A gear motor that rolls a robot's hip must be held behind the pelvis wall, exactly in line with a bearing in that wall. The datum is the motor's axis on its mounting face, z toward the wall. The motor is 42 mm across, with a 25 mm pilot 2.5 mm high and four M4 threads on a 32 mm circle. The wall's inner face lies at z 24. On the shaft sits a pinion, 33 mm over its teeth, from z 11 to 23. It drives a toothed sector whose axis lies 123 mm below; the sector's tip radius is 109.5 mm and it occupies z 13 to 23. In mid-position it reaches 25° to each side of the pinion, and it rolls 20° each way. People can reach in from the sides, so the place where the teeth run together has to be closed. A deck passes 37.7 mm above the axis, and at full roll the hip's yaw motor passes 23 mm below it, behind the sector. When the motor's brake catches the robot, the holder feels 20 N m. Two are made a year.

Twenty newton metres and a tooth mesh that people can reach lead to one answer: a cup instead of posts. It is milled from 6061-T6, with a 6 mm floor for the motor and a wall that runs 24 mm to the pelvis.

The room inside has a radius of 18 mm, 1.5 mm clear of the pinion. The wall is 14 mm thick, enough for M5 threads and dowels on a 52 mm circle. It is open only toward the sector, and there it follows the tooth tips at a distance of 1.5 mm, too little for a finger. A room of 20.5 mm would clear the heads of the motor's screws all round, but at full roll the sector's end would uncover about 6 mm of the opening, which lets a small fingertip in. So each head has a bay of its own, 4 mm in radius. The motor is turned so that its four holes lie above, below and beside the axis; at 45° two of the bays would widen the opening again. At full roll the sector's end lies 109.5 mm × sin 5° = 9.5 mm from the middle and the wall's edge 12.7 mm. Less than 4 mm stay uncovered, and the pinion itself fills them to within 1.5 mm of the wall.

The floor alone would leave a slot of 7 mm between z 6 and the sector's back at z 13, with the pinion's teeth only 5.5 mm inside it, within reach of a small fingertip. So up to z 12 the wall runs on down behind the sector to the floor's lower edge and joins its two ends in a sill; that narrows the slot to 1 mm. The floor ends 22 mm below the axis, which leaves the sill 2 mm thick under the lowest bay and stays 1 mm clear of the yaw motor. The mesh is still to be tested with a finger probe at both ends of the roll.

Two dowels 50 mm apart take the torque: 20 N m / 50 mm = 0.4 kN each. Three M5 screws clamp. The 25 mm pilot bore and the dowel holes are cut in one set-up from the wall's side, because together they put the shaft in line with the bearing. The outside radius of 32 mm stays under the deck.

The model, in build123d:

```python
"""Motor hanger. Carries a hip roll motor on z = 0 and stands on the pelvis wall. Its own wall goes round the pinion down to the sector's teeth and on behind the sector, and closes their nip"""

import functools
import math
from collections import namedtuple
from build123d import *

PITCH = {2: 0.4, 3: 0.5, 4: 0.7, 5: 0.8, 6: 1, 8: 1.25}
CLEARANCE = {2: 2.4, 3: 3.4, 4: 4.5, 5: 5.5, 6: 6.6}  # ISO 273 medium
LEAD_IN = 0.5
PRESS = 0.02
DOWEL = 5
GearMotor = namedtuple("GearMotor", "d gear can encoder brake shaft out flat boss pcd first screw")  # brake: its diameter; first: the angle of a thread
GEAR_MOTORS = {36: GearMotor(36, 39.5, 57, 14, 0, 8, 20, 15, 22, 28, 0, 3), 42: GearMotor(42, 70, 67, 0, 37, 10, 28, 20, 25, 32, 45, 4),
               22: GearMotor(22, 16, 33, 5, 0, 4, 14, 10, 14, 18, 45, 2)}
ROLL_MODULE = 1.5
SECTOR_TEETH = 144
ROLL_PINION_TEETH = 20
ROLL_CENTRES = ROLL_MODULE * (SECTOR_TEETH + ROLL_PINION_TEETH) / 2
PELVIS_FRONT = -16
ROLL_MOTOR_Y, HANGER_T, HANGER_R, HANGER_ROOM, HANGER_LOW, NIP_GAP = 8, 6, 32, 18, 22, 1.5
HANGER_BAY, HANGER_SILL = 4, 12  # radius of the room round a motor screw's head; top of the sill behind the sector
HANGER_H, HANGER_PCD, HANGER_SCREWS, HANGER_DOWELS = ROLL_MOTOR_Y - PELVIS_FRONT, 52, (20, 90, 160), (-15, 195)  # angles; the sector lies at 270
Z = Vector(0, 0, 1)
DOWN = (Align.CENTER, Align.CENTER, Align.MAX)


def polar(r, angle):
    return Vector(r * math.cos(math.radians(angle)), r * math.sin(math.radians(angle)))


def bolt_circle(pcd, angles):
    return [tuple(polar(pcd / 2, a))[:2] for a in angles]


def square(pcd, first=45):
    """Four places on a bolt circle."""
    return bolt_circle(pcd, range(first, 360, 90))


def around(*circles):
    """The face that a string drawn anticlockwise round circles (x, y, r) encloses; r 0 is a corner, r < 0 a hollow blend."""
    normals = []
    for a, b in zip(circles, circles[1:] + circles[:1]):
        dx, dy = b[0] - a[0], b[1] - a[1]
        normals.append(math.degrees(math.atan2(dy, dx) - math.acos(round((a[2] - b[2]) / math.hypot(dx, dy), 12))))
    edges = []
    for k, (x, y, r) in enumerate(circles):
        before, after, (u, v, s) = normals[k - 1], normals[k], circles[(k + 1) % len(circles)]
        turn = (after - before) % 360 if r > 0 else -((before - after) % 360)
        if r:
            edges.append(Edge.make_three_point_arc(*(Vector(x, y) + polar(r, before + turn * f) for f in (0, 0.5, 1))))
        start, end = Vector(x, y) + polar(r, after), Vector(u, v) + polar(s, after)
        if (end - start).length > 0.001:
            edges.append(Edge.make_line(start, end))
    return Face(Wire(edges))


@functools.cache
def turned(*profile):
    """The solid of a half section (r, z) about z."""
    with BuildPart() as body:
        with BuildSketch(Plane.XZ):
            Polygon(*profile, align=None)
        revolve(axis=Axis.Z)
    return body.part


def slab(face, plane, start, end, mode=Mode.ADD):
    """Extrudes a sketch along the plane's normal from start to end."""
    extrude(plane.offset(start) * face, amount=end - start, dir=plane.z_dir, mode=mode)


def on(way, *points):
    """Places on a face that looks along way."""
    return Locations(*[Plane(p, z_dir=way).location for p in points])


def hole(d, depth):
    Cylinder(d / 2, depth, align=DOWN, mode=Mode.SUBTRACT)


def drilled(d, depth):
    """A blind hole that ends in the drill's point."""
    add(turned((0, 0), (d / 2, 0), (d / 2, -depth), (0, -depth - 0.18 * d)), mode=Mode.SUBTRACT)


def tapped(m, depth):
    """A blind thread, with the tap drill two pitches deeper."""
    core, end = (m - PITCH[m]) / 2, -depth - 2 * PITCH[m]
    add(turned((0, 0), (m / 2, 0), (m / 2, -depth), (core, -depth), (core, end), (0, end - 0.36 * core)), mode=Mode.SUBTRACT)


def seat(d, depth, lead_in=LEAD_IN):
    """An H7 bore with a lead-in."""
    add(turned((0, 0), (d / 2 + lead_in, 0), (d / 2, -lead_in), (d / 2, -depth), (0, -depth)), mode=Mode.SUBTRACT)


g, r, room, corner = GEAR_MOTORS[42], HANGER_R, HANGER_ROOM, 12
screws = square(g.pcd, g.first - 45)  # the motor is turned, so that no bay widens the opening beside the sector's end
with BuildPart() as hanger:
    slab(around((0, 0, r), (corner - r, corner - HANGER_LOW, corner), (r - corner, corner - HANGER_LOW, corner)), Plane.XY, 0, HANGER_H)
    with BuildSketch(Plane.XY.offset(HANGER_T)):
        Circle(room)
        with Locations(*screws):
            Circle(HANGER_BAY)
    extrude(amount=HANGER_H, mode=Mode.SUBTRACT)
    with BuildSketch(Plane.XY.offset(HANGER_SILL)):
        with Locations((0, -ROLL_CENTRES)):
            Circle(ROLL_MODULE * (SECTOR_TEETH / 2 + 1) + NIP_GAP)
    extrude(amount=HANGER_H, mode=Mode.SUBTRACT)
    with on(-Z, (0, 0, 0)):
        seat(g.boss, HANGER_T)
    with on(-Z, *screws):
        hole(CLEARANCE[g.screw], HANGER_T)
    with on(Z, *[(*p, HANGER_H) for p in bolt_circle(HANGER_PCD, HANGER_SCREWS)]):
        tapped(5, 13)
    with on(Z, *[(*p, HANGER_H) for p in bolt_circle(HANGER_PCD, HANGER_DOWELS)]):
        drilled(DOWEL - PRESS, 10)

result = hanger.part
```
